This is the button a child pushes sideways to switch on a toy robot, 100,000 a year. It works a bought slide switch mounted inside the back shell. The switch's lever is 3 mm square, stands 6 mm above the switch's mounting face and travels 3 mm. The flat inside of the shell lies 6.3 mm above that same face, over an area 14.8 x 9.2 mm, and has a slot 9.2 mm long and 5.7 high, centred on the travel. The shell's outside is about 8.5 mm above the mounting face. A finger pushes with about 3 N, and the button must not come out through the slot.

Trapping the button between switch and shell needs no fastener. It is one small ABS moulding, parted at its plate. The plate is 11.2 x 8.4 mm and 1.2 thick, so it overlaps the 5.7 mm slot by about 1.3 mm above and below and can't pull through.

Outside, a 5.4 mm square knob stands about 2.2 mm proud of the shell, enough for a fingertip. The slot leaves it 0.4 mm spare at each end, so the switch's own stops end the travel. Inside, a square boss reaches to 0.15 mm from the switch and keeps the button from tilting.

The lever enters a blind square hole, 3.16 mm at its mouth and slightly narrower further in, so there is little lost motion. At each end of the travel the plate leaves a slit of about 0.5 mm open in the slot.

CAD program (CadQuery, mm):

```python
"""Switch slider. Z = 0 is the shell's flat inside, 6.3 above the switch's mounting face; the knob points to +Z, and X runs along the travel.
SWITCH_Y and SLIDER_Y are the depths of the mounting face and of that flat in the robot."""

import cadquery as cq

DRAFT = 0.7  # degrees; ribs, bosses and bores
SWITCH_Y = 21.7
KNOB = 5.4
SLIDER_Y = 28

plate = cq.Workplane("XY").workplane(offset=-1.3).rect(11.2, 8.4).extrude(1.2)
knob = cq.Workplane("XY").workplane(offset=-0.1).rect(KNOB, KNOB).extrude(4.5, taper=DRAFT)
stem = (
    cq.Workplane("YX")
    .workplane(offset=1.3)
    .rect(KNOB, KNOB)
    .extrude(SLIDER_Y - SWITCH_Y - 0.15 - 1.3, taper=DRAFT)
)
pocket = cq.Workplane("XY").workplane(offset=-7).rect(3.16, 3.16).extrude(10, taper=DRAFT / 2)

result = plate.union(knob).union(stem).cut(pocket)
```
